Five times a year we need one third of the outer skin of a robot's drum, the third where the snake arm leaves. The arm coils round the outside; gears and screws turn inside and must be covered. Angles run from the panel's first edge, widths from the drum's left face, in mm.
- Two round plates of 278.5 radius carry the skin, with rims at widths 56.5–64.5 and 236.5–242.5.
- M3 threads in the right rim, at width 239.5: 3, 33, 53, 87 and 117°. In the left rim, at 60.5, only 3, 33 and 53° are free.
- The drum is 256 wide. Equal panels adjoin at 0 and 120°.
- The coiled arm's tubes pass at 281.6 radius.
- Thirty-six conduits and the arm's bracket come out beyond about 60°, to the left of the first plate. Outside the skin the bracket reaches on to width 65, at 107–117°; its underside there is at 280.2 radius.
- No load but handling.

Only 3.1 mm lies between the plates' rims and the coiled arm, and only 1.7 mm between the left rim and the bracket, so the skin must be thin and smooth. I use 1.5 mm 5052 sheet, rolled to 280 mm outside radius, which leaves 1.6 mm to the tubes and 0.2 mm to the bracket; 2 mm sheet would foul it. No screw holds the left edge there, so it must be pressed onto the rim while the bracket is fitted over it.

The panel spans 120° less half a millimetre at each end, so neighbours do not bind. It covers the drum's full 256 mm width.

The way out for the conduits and bracket is a notch in the corner: from 58° to the panel's end, and from the left edge to 57 mm. That is 0.5 mm past the plate's face, so the plate and not the sheet's edge bounds the opening. Because the notch is open on two sides, the panel does not enclose the conduits.

Eight 3.4 mm holes match the free threads, five on the right and three on the left. Outline, notch and holes are laser-cut flat, then the sheet is rolled. No tool is needed.

The part in CadQuery (millimetres):

```python
"""Root panel."""

from math import degrees
import cadquery as cq

CLEAR = {2: 2.2, 3: 3.4, 4: 4.5, 5: 5.5, 6: 6.6, 8: 9}
DRUM_R = 280
DRUM_W = 256
SHELL_T = 1.5
PLATE_R = DRUM_R - SHELL_T
BAY, THRUST_T, MOTOR_PLATE_T, GEAR_BAY = 55, 8, 6, 12
FREE_L = round(DRUM_W - 2 * SHELL_T - BAY - THRUST_T - MOTOR_PLATE_T - GEAR_BAY)
THRUST_W = SHELL_T + BAY
FREE_W = THRUST_W + THRUST_T
MOTOR_W = FREE_W + FREE_L
PANEL_ARC = 120
SEAM_GAP = 1
PANEL_SCREWS = (3, 33, 53, 87, 117)
NOTCH_ARC = (58, 119.9)


def half_section(*points):
    """A turned piece's outline as (radius, z)."""
    return cq.Workplane("XZ").polyline(points).close()


def radial(d, depth, r, angle, z):
    """A hole's cylinder, from radius r in towards the axis."""
    return (
        cq.Workplane("YZ", origin=(r, 0, z))
        .circle(d / 2)
        .extrude(-depth)
        .rotate((0, 0, 0), (0, 0, 1), angle)
    )


RIM_SCREW_W = (THRUST_W + THRUST_T / 2, MOTOR_W + MOTOR_PLATE_T / 2)
PANEL_GAP = degrees(SEAM_GAP / 2 / DRUM_R)


def panel_screws(notched):
    return [(a, w) for a in PANEL_SCREWS for w in RIM_SCREW_W if not (notched and a > NOTCH_ARC[0] and w < DRUM_W / 2)]


notched = True

part = (
    half_section((PLATE_R, 0), (DRUM_R, 0), (DRUM_R, DRUM_W), (PLATE_R, DRUM_W))
    .revolve(PANEL_ARC - 2 * PANEL_GAP, (0, 0, 0), (0, 1, 0))
    .rotate((0, 0, 0), (0, 0, 1), PANEL_GAP)
)
if notched:  # for the conduits and the arm's bracket
    notch = (
        half_section((PLATE_R - 1, -1), (DRUM_R + 1, -1), (DRUM_R + 1, THRUST_W + 0.5), (PLATE_R - 1, THRUST_W + 0.5))
        .revolve(PANEL_ARC - NOTCH_ARC[0], (0, 0, 0), (0, 1, 0))
        .rotate((0, 0, 0), (0, 0, 1), NOTCH_ARC[0])
    )
    part = part.cut(notch)
for a, w in panel_screws(notched):
    part = part.cut(radial(CLEAR[3], 3, DRUM_R + 0.5, a, w))

result = part
```
